To tell a robot joint's angle at switch-on, a sensor reads a magnet on the motor shaft and a second sensor reads one on a small wheel that the shaft turns. This part carries the shaft's magnet, 6 mm across and 2.5 mm thick, and drives the wheel, which has 20 teeth of module 0.5 on a centre 10.25 mm away. The two readings together must not repeat within 20 shaft turns. From the magnet's outer face, the shaft's 4.03 mm end begins 3 mm in and the shaft bearing stands at 9 mm. The part goes in through an 11.7 mm bore. It turns at up to 1,000 rpm with next to no load, and 600 are needed a year.

A centre distance of 10.25 mm at module 0.5 means 41 teeth in all, so this gear has 21. With 20 on the wheel, the pair of angles repeats only after 20 shaft turns, as asked.

The tips measure 11.5 mm and pass the 11.7 mm bore. The teeth are 4 mm wide and cut 0.05 mm thin, so that the pair runs free.

The blank is turned from 6061-T6 and hobbed. Aluminium leaves the magnet's field alone, where steel round it would draw the field away from the sensor; the load is far too small to need anything harder.

The magnet is bonded in a 6.1 mm pocket, flush with the face. Behind it a 4 mm bore is pressed on to the shaft over 6 mm, until the 7.5 mm hub meets the bearing. That sets the magnet's height without measuring.

The model, in CadQuery:

```python
"""Encoder pinion."""

import math
import cadquery as cq

GLUE = 0.1
PRESSURE_ANGLE = 20
BALL_DEPTH = 11
STUB = 4
MAGNET, MAGNET_HEIGHT, MAGNET_GAP = 6, 2.5, 2
COUNTER_MODULE = 0.5
PINION_TEETH = 21
COUNTER_FACE = 4
COUNTER_BACKLASH = 0.05
PINION_HUB = 7.5


def polar(radius, angle):
    return radius * math.cos(math.radians(angle)), radius * math.sin(math.radians(angle))


def involute(module, teeth, shift, thicker, root, tip):
    """Flanks of a spur wheel as (root, foot, middle, tip) points, two a tooth; root and tip are in modules from the pitch circle."""
    alpha, pitch = math.radians(PRESSURE_ANGLE), module * teeth / 2
    base, inner, outer = pitch * math.cos(alpha), pitch + (shift - root) * module, pitch + (shift + tip) * module
    half = (module * (math.pi / 2 + 2 * shift * math.tan(alpha)) + thicker) / (2 * pitch) + math.tan(alpha) - alpha

    def point(r, k, side):
        roll = math.acos(min(base / r, 1))
        return polar(r, 360 * k / teeth + side * math.degrees(half - math.tan(roll) + roll))

    return [[point(r, k, side) for r in (inner, base, (base + outer) / 2, outer)] for k in range(teeth) for side in (-1, 1)]


def toothed(flanks, height):
    outline = cq.Workplane("XY").moveTo(*flanks[0][0])
    for k in range(0, len(flanks), 2):
        root, foot, middle, tip = flanks[k]
        root2, foot2, middle2, tip2 = flanks[k + 1]
        outline = (
            outline.lineTo(*foot)
            .threePointArc(middle, tip)
            .lineTo(*tip2)
            .threePointArc(middle2, foot2)
            .lineTo(*root2)
        )
        if k + 2 < len(flanks):
            outline = outline.lineTo(*flanks[k + 2][0])
    return outline.close().extrude(height)


def counter_tip(teeth):
    return COUNTER_MODULE * (teeth / 2 + 1)


tip, pocket, end = counter_tip(PINION_TEETH), (MAGNET + GLUE) / 2, BALL_DEPTH - MAGNET_GAP
flanks = involute(COUNTER_MODULE, PINION_TEETH, 0, -COUNTER_BACKLASH, 1.25, 1.1)

result = (
    cq.Workplane("XY")
    .circle(tip)
    .extrude(COUNTER_FACE)
    .intersect(toothed(flanks, COUNTER_FACE))
    .union(cq.Workplane("XY").circle(PINION_HUB / 2).extrude(end))
    .cut(cq.Workplane("XY").circle(pocket).extrude(MAGNET_HEIGHT))
    .cut(cq.Workplane("XY").circle(STUB / 2).extrude(end))
    .faces(">Z")
    .edges(cq.selectors.RadiusNthSelector(0))
    .chamfer(0.3)
)
```
